- Carries a cable conduit along the outside of a robot's upper arm.
- The arm is a painted aluminium tube, 86 mm in diameter and 3 mm thick. It must not be drilled, and the place along and round it is found at assembly.
- The conduit is ribbed, 32 mm across, and runs parallel to the tube with its middle 26 mm above the tube's surface.
- A clip, 54 mm wide and 16 mm long, closes over the conduit from outside. Its two 2.9 mm thread-forming screws are 44 mm apart.
- The conduit bends sharply just beyond the part and tugs with about 20 N as the arm moves. Its ribs must not catch.
- Indoors, wiped. 80 a year.

With no holes allowed in the tube, the saddle is held by a hook-and-loop strap, 20 mm wide, that runs round the tube and through the saddle. It can be shifted until the conduit hangs well, and it doesn't cut the paint.

- **Foot, 28 x 26 mm.** It is hollowed to the tube's 86 mm, so it sits without rocking.
- **Strap slot, 21 x 1.8 mm.** It passes straight through, 3 mm above the tube. About 5 mm of material remains between it and the conduit.
- **Cradle.** Half a 32 mm bore, 16 mm long, takes the conduit. Its mouths flare to 35 mm, so the ribs don't catch where the conduit bends away.
- **Ears.** The body widens to 54 mm to match the clip. Two holes of 2.4 mm, 11 mm deep, take the thread-forming screws directly.

The flared bore and the hollow foot run along the tube, but the slot runs across it, so a mould would need a sliding core. Printing in PA12 makes them in one go without a mould, and the nylon is tough enough for the tugging.

The model, in build123d:

```python
"""Upper arm saddle. The tube's axis is z. The conduit runs parallel to it, set off along x; the strap runs through the slot along y."""

from build123d import *

UPPER_TUBE = 86
CONDUIT_D = 32
CONDUIT_RISE = 26
CLAMP_W = 54
CLAMP_T = 16
CLAMP_L = 26
STRAP_W = 20
STRAP_T = 1.5
CUT = Mode.SUBTRACT
ALONG_X = Rot(0, 90, 0)


def outline(points):
    """A face from its corners; a third number is that corner's radius or, if negative, its chamfer."""
    with BuildSketch() as sketch:
        Polygon(*[p[:2] for p in points], align=None)
        for x, y, size in [p for p in points if len(p) > 2]:
            corner = sketch.vertices().sort_by_distance((x, y, 0))[0]
            fillet(corner, size) if size > 0 else chamfer(corner, -size)
    return sketch.sketch


def turned(profile, mode=Mode.ADD, at=Pos()):
    """Revolves an outline of (diameter, z) corners about the z of at."""
    plane = Plane(at)
    revolve(at * (Plane.XZ * outline([(d / 2, *rest) for d, *rest in profile])), Axis(plane.origin, plane.z_dir), mode=mode)


def prism(face, z0, z1, mode=Mode.ADD, at=Pos()):
    """Extrudes a face, or an outline's corners, between two levels of at."""
    face = outline(face) if isinstance(face, list) else face
    extrude(at * Pos(0, 0, z0) * face, z1 - z0, dir=Plane(at).z_dir, mode=mode)


def rod(d, z0, z1, mode=Mode.ADD, at=(Pos(),)):
    with Locations(*[place * Pos(0, 0, (z0 + z1) / 2) for place in at]):
        Cylinder(d / 2, abs(z1 - z0), mode=mode)


def block(xs, ys, zs, mode=Mode.ADD, at=(Pos(),), r=0):
    (x0, x1), (y0, y1) = sorted(xs), sorted(ys)
    face = outline([(x, y, r) if r else (x, y) for x, y in ((x0, y0), (x1, y0), (x1, y1), (x0, y1))])
    for place in at:
        prism(face, *sorted(zs), mode, place)


def both(size):
    return -size / 2, size / 2


def bored(places, profile):
    """One hole at each place: profile is (diameter, depth) from the mouth down to the axis."""
    with BuildPart() as tool:
        turned([(0, -profile[0][1]), *[(d, -depth) for d, depth in profile]])
    with Locations(*places):
        add(tool.part, mode=CUT)


def holes(places, d, depth):
    bored(places, [(d, -0.5), (d, depth), (0, depth)])


def conduit_way(bore, at=Pos()):
    """Its mouths are flared, so that the ribs don't catch."""
    half = [(bore, CLAMP_T / 2 - 3), (bore + 3, CLAMP_T / 2), (bore + 3, CLAMP_L), (0, CLAMP_L)]
    turned(half + [(d, -z) for d, z in half[::-1]], CUT, at)


def clamp_screws(x):
    return [Pos(x, y, 0) * ALONG_X for y in both(CLAMP_W - 10)]


tube = UPPER_TUBE
bore = CONDUIT_D

axis = tube / 2 + CONDUIT_RISE
with BuildPart() as saddle:
    block((tube / 2 - 3, tube / 2 + 8), both(28), both(CLAMP_L))
    prism([(tube / 2 + 7, -14), (tube / 2 + 12, -CLAMP_W / 2), (axis - 0.3, -CLAMP_W / 2), (axis - 0.3, CLAMP_W / 2), (tube / 2 + 12, CLAMP_W / 2), (tube / 2 + 7, 14)], *both(CLAMP_T))
    rod(tube, -CLAMP_L, CLAMP_L, CUT)
    conduit_way(bore, Pos(axis, 0))
    block((tube / 2 + 3, tube / 2 + 3.3 + STRAP_T), both(30), both(STRAP_W + 1), CUT)
    holes(clamp_screws(axis - 0.3), 2.4, 11)

result = saddle.part
```
